- The job: close the front of a mobile robot between floor plate and scanner slot.
- Datum: front face at the skirt's upper edge, on the centre line; x rearward, y sideways, z downward.
- Outline there: front to y = ±190, corner faces to x = 106, y = ±360, then 38 mm straight back to the side covers. It tucks in 3° toward the floor.
- Height 145.5 mm.
- Scanner plate 1.5 mm below the upper edge: M4 threads at x = 63, y = ±263. The scanner's flange comes to x = 22 over y = ±50.
- Floor plate 1.5 mm above the lower edge: M4 threads from below at x = 22.6, y = ±125.
- A small laser at x = 55, z = 98 must see 100° forward.
- A castor wheel swings behind each corner face: swivel axis at x = 150, y = ±242, reach 81 mm. It passes 12 mm from the sheet.
- Kicks, trolley knocks, mop water.
- One per robot, 100 robots a year.

The skirt is fixed at two levels, and a flange cannot go everywhere. A 24 mm lip along the upper front would run into the scanner's flange, which leaves 22 mm. So the top has only two short lips, 50 mm long, on the corner faces, with one screw each. The front is held at the bottom by a 280 mm lip with two screws from below.

The sheet is 1.5 mm DC01, laser-cut, with lips folded on the brake between relief cuts and corners rolled to 60 and 30 mm. It dents rather than cracks when kicked, and powder coat protects it from mop water.

Sheet alone would not stand up to kicks and knocks at the corners. Their lower edge would hang free from y = ±140 round to the side covers, 12 mm in front of the castor wheels. The sheet yields at 145 x 1.5² / 6 x 200 N/mm² = 10.9 N m, which 68 N reaches at a lever of 160 mm; the short top lip adds some 26 N. So about 100 N would bend a bare corner in onto its wheel, and a kick is several times that.

Each lower corner therefore has a stay of 5 mm S235, 60 mm high, stitch-welded to the inside of the sheet. It starts at y = ±90, just above the floor plate, and follows the sheet across the corner face. From there it runs on behind the side cover and ends at y = ±330, 1 mm in front of the cross wall behind the castor. A blow presses its rear end against that wall, and the sheet at its front end against the edge of the floor plate, 2 mm behind. The chassis needs no new holes for it. These two supports lie 300 mm apart. Even reckoned as a straight bar of that length, a stay yields only at 4 x (60 x 5² / 6 x 235) / 300 = 780 N, and has then bent 780 x 300³ / (48 x 206000 x 625) = 3.4 mm. With 2 mm of play at the ends that makes 5.4 mm, and the stay leaves the wheel 12 - 5 = 7 mm. Sealant along its edges, put on after the powder coat, keeps mop water out of the joint.

The laser looks through a slot 160 mm wide and 20 mm high, centred on its beam. From 50 mm behind the face, 80 mm to each side gives 2 x arctan(80/50) = 116°.

The part in CadQuery (millimetres):

```python
"""Lower nose skirt, drawn where it stands on the robot: X forward, Z up from the ground. The brief's datum lies at X = 490.3, Y = 0, Z = 184."""

import math
import cadquery as cq

CLEARANCE = {3: 3.4, 4: 4.5, 5: 5.5, 6: 6.6, 8: 9}
FRONT, HALF_WIDTH = 475, 360  # outline at the top of the skirts
FRONT_HALF, FRONT_CORNER = 190, 369
CORNER_R, NOSE_R = 30, 60
LEAN, CHIN = 5, -3  # the front leans back above the scanner slot and tucks in below it
SKIRT_BOTTOM, SKIRT_TOP = 38.5, 385
SKIN = 1.5
SEAM_BACK = 38
LIP, LIP_R, LIP_SCREW_IN = 24, 1.5, 15  # fixing lips of the skirts
SLOT_Z = 197
SLOT_HIGH = 26
FLOOR = 6
FLOOR_Z = SKIRT_BOTTOM + SKIN + FLOOR
WALL_FACE = 244  # front of the cross wall behind the castors
STAY, STAY_FROM, STAY_BACK = (5, 60), 90, (150, -28)  # thickness and height of the corner stays, their start beside the laser's window, and their way from the corner back and in to the cross wall
SLOT_EDGES = (SLOT_Z - SLOT_HIGH / 2, SLOT_Z + SLOT_HIGH / 2)
NOSE_LIP, CHEEK_LIP = (-140, 140), (80, 130)  # where the lips run along the walls


def leaning(z):
    """How far the front stands ahead of its place at the top of the skirts."""
    return (SKIRT_TOP - SLOT_EDGES[1]) * math.tan(math.radians(LEAN)) + (SLOT_EDGES[0] - z) * math.tan(math.radians(CHIN))


def corners(z):
    """The front of the outline, from the side toward -Y to the middle of the nose."""
    ahead = leaning(z)
    return [cq.Vector(FRONT_CORNER + ahead, -HALF_WIDTH, z), cq.Vector(FRONT + ahead, -FRONT_HALF, z), cq.Vector(FRONT + ahead, 0, z)]


def polar_xz(angle):
    return math.cos(math.radians(angle)), 0, math.sin(math.radians(angle))


def mirrored(v):
    """From the side toward -Y to the other one."""
    return cq.Vector(v.x, -v.y, v.z)


def inset(points, by):
    """A path, moved to its left."""
    normals = [cq.Vector(0, 0, 1).cross(b - a).normalized() for a, b in zip(points, points[1:])]
    return [p + (m + n) * (by / (1 + m.dot(n))) for p, m, n in zip(points, normals[:1] + normals, normals + normals[-1:])]


def rounded_path(sketch, points, radii):
    """Lines and arcs through the points, rounded at each inner corner that has a radius."""
    sketch = sketch.moveTo(points[0].x, points[0].y)
    for a, b, c, r in zip(points, points[1:], points[2:], radii):
        u, v = (b - a).normalized(), (c - b).normalized()
        reach = r * math.tan(u.getAngle(v) / 2) if r else 0
        start, end = b - u * reach, b + v * reach
        sketch = sketch.lineTo(start.x, start.y)
        if r:
            sketch = sketch.tangentArcPoint((end.x, end.y), relative=False)
    return sketch.lineTo(points[-1].x, points[-1].y)


def wall_strip(points, radii, deep, thick):
    """A sheet that follows the outline, so deep under the outer face, its section square to its leaning bends."""
    plane = cq.Plane((0, 0, points[0].z), polar_xz(CHIN), polar_xz(CHIN + 90))
    local = [plane.toLocalCoords(p) for p in points]
    path = [cq.Vector(p.x, p.y, 0) for p in local]
    outer, inner = inset(path, deep), inset(path, deep + thick)
    rounding = [r - deep for r in radii] + [0, 0] + [r - deep - thick for r in radii[::-1]]
    return rounded_path(cq.Workplane(plane), outer + inner[::-1], rounding).close().extrude(300, both=True)


def lip_screws(a, b, outward, z):
    """One screw in a short lip, a pair in a longer one, and two pairs in the longest."""
    long, along, inward = (b - a).Length, (b - a).normalized(), cq.Vector(-outward.x, -outward.y, 0).normalized()
    spots = [p for step in [LIP_SCREW_IN, 100][:round(long / 200)] for p in (a + along * step, b - along * step)] or [(a + b) * 0.5]
    return [cq.Vector(p.x, p.y, z) + inward * LIP_SCREW_IN for p in spots]


def lips(z):
    """The fixing lips at one height: the ends of each on the outer face, and that face's normal."""
    corner, nose, middle = corners(z)
    if z == SKIRT_BOTTOM:
        return [(cq.Vector(middle.x, NOSE_LIP[0], z), cq.Vector(middle.x, NOSE_LIP[1], z), cq.Vector(*polar_xz(CHIN)))]
    along = (nose - corner).normalized()
    out = along.cross(corners(z + 100)[1] - nose).normalized()
    cheek = (corner + along * CHEEK_LIP[0], corner + along * CHEEK_LIP[1], out)
    return [cheek, tuple(mirrored(v) for v in cheek)]


def bend_lips(body, z):
    """Folds a skirt's lips inward, each between two relief cuts."""
    up, r = -1 if z == SKIRT_BOTTOM else 1, SKIN + LIP_R
    for a, b, out in lips(z):
        edge = (cq.Vector(0, 0, up) - out * (out.z * up)).normalized()
        wide = (b - a).Length
        root = cq.Plane((a + b) * 0.5 + edge * ((out.z - up) * r / edge.z), out * -1, edge.cross(out))
        body = body.cut(cq.Workplane(root).box(4 * r, 4 * r, wide + 2 * SKIN, centered=(True, False, True)))
        reliefs = [(0, 0, (wide + SKIN) / 2), (0, 0, -(wide + SKIN) / 2)]
        body = body.cut(cq.Workplane(root).pushPoints(reliefs).box(4 * r, 2 * SKIN, SKIN))

        turn = edge.getAngle(cq.Vector(-out.x, -out.y, 0))
        centre = cq.Vector(r, 0, 0)
        halfway = cq.Vector(-math.cos(turn / 2), math.sin(turn / 2), 0)
        across, ahead = cq.Vector(-math.cos(turn), math.sin(turn), 0), cq.Vector(math.sin(turn), math.cos(turn), 0)
        outer, inner = centre + across * r, centre + across * LIP_R
        outer_end, inner_end = outer + ahead * (LIP - r), inner + ahead * (LIP - r)
        lip = (
            cq.Workplane(root)
            .moveTo(0, 0)
            .threePointArc(centre + halfway * r, outer)
            .lineTo(outer_end.x, outer_end.y)
            .lineTo(inner_end.x, inner_end.y)
            .lineTo(inner.x, inner.y)
            .threePointArc(centre + halfway * LIP_R, cq.Vector(SKIN, 0, 0))
            .close()
            .extrude(wide / 2, both=True)
        )
        screws = cq.Workplane("XY").pushPoints(lip_screws(a, b, out, z)).cylinder(4 * SKIN, CLEARANCE[4] / 2)
        body = body.union(lip).cut(screws)
    return body


def nose_strip(z):
    edge = corners(z)
    half = [edge[0] - cq.Vector(SEAM_BACK, 0, 0), *edge[:2]]
    return wall_strip(half + [mirrored(p) for p in half[::-1]], (NOSE_R, CORNER_R, CORNER_R, NOSE_R), 0, SKIN)


def corner_stays():
    """Flat steel inside both lower corners; a blow presses it against the cross wall. It lies a hair deep in the sheet, so that the two fuse."""
    edge = corners(SKIRT_BOTTOM)
    strip = wall_strip([edge[0] - cq.Vector(*STAY_BACK, 0), *edge], (NOSE_R, CORNER_R), SKIN - 0.05, STAY[0])
    # clear of the wall, and of its weld to the floor plate
    room = cq.Workplane("XY", origin=(WALL_FACE + 1, -STAY_FROM - 300, FLOOR_Z + 4)).box(300, 300, STAY[1], centered=False)
    stay = strip.intersect(room)
    return stay.union(stay.mirror("XZ"))


skirt = nose_strip(SKIRT_BOTTOM).intersect(
    cq.Workplane("XY", origin=(0, 0, SKIRT_BOTTOM)).box(2000, 2000, SLOT_EDGES[0] - SKIRT_BOTTOM, centered=(True, True, False))
)
for z in (SKIRT_BOTTOM, SLOT_EDGES[0]):
    skirt = bend_lips(skirt, z)

# window of the low laser
window = (
    cq.Workplane(cq.Plane((FRONT + leaning(FLOOR_Z + 40), 0, FLOOR_Z + 40), (0, 1, 0), polar_xz(CHIN)))
    .slot2D(160, 20)
    .extrude(5, both=True)
)

result = skirt.cut(window).union(corner_stays())
```
